This arm reaches out sideways from the base of a palletizing station. It lines up the pallet and steadies the station, which isn't bolted down. Lengths count from its inner end.

- The inner 295 mm slide into a welded socket, 103 mm wide and 103 mm high inside. Three M10 bolts press on its side there and take up the sideways play.
- A levelling foot with an M16 stud stands under it at 1,410 mm. A separate block, 80 mm square and 20 mm thick, takes its thread.
- The foot may push up with 1.5 kN when the robot leans out on that side.
- Pallets 1,200 mm long are pushed along it by truck.
- It must come off for transport.
- 400 a year, in a splashed hall.

Bending at the socket's mouth sizes the section: 1.5 kN x 1,115 mm = 1,670 N m. Standard 100 x 100 x 3 mm square tube in S235 has a modulus of 35,400 mm³, so it sees 47 MPa. It slides into the socket with 3 mm of play beside and over it; the bolts close the sideways play and clamp the tube.

A tube is also stiff in twist when a pallet strikes it low, and it has flat faces for pallet and bolts. An open channel of the same weight would twist more.

I saw it to 1,457 mm. That leaves 47 mm beyond the foot's axis, enough for the threaded block behind the end. The only machining is one 17.5 mm hole through the lower wall, drilled in a jig, so the M16 stud passes freely and the block takes the thread.

The part in OpenSCAD (millimetres):

```openscad
// Guide beam. z runs outward from its inner end and x is up.

$fn = 96;
eps = 0.01;

clear_16 = 17.5;  // ISO 273, medium

beam_side = 100;
beam_wall = 3;
beam_corner = 6;
beam_start = 515;
beam_end = 1972;
wing_foot_y = 1925;

// A place on a round face, looking outward.
module radial(radius, angle, z) {
    rotate([0, 0, angle])
        translate([radius, 0, z])
            rotate([0, 90, 0])
                children();
}

module drilled(d, depth) {
    translate([0, 0, -depth - eps])
        cylinder(d = d, h = depth + 2 * eps);
}

module rounded_rectangle(wide, deep, corner) {
    offset(r = corner)
        square([wide - 2 * corner, deep - 2 * corner], center = true);
}

module box_tube(wide, deep, wall, corner, long) {
    linear_extrude(height = long)
        difference() {
            rounded_rectangle(wide, deep, corner);
            rounded_rectangle(wide - 2 * wall, deep - 2 * wall, corner - wall);
        }
}

module beam() {
    difference() {
        box_tube(beam_side, beam_side, beam_wall, beam_corner, beam_end - beam_start);
        radial(beam_side / 2, 180, wing_foot_y - beam_start)
            drilled(clear_16, beam_wall);
    }
}

beam();
```
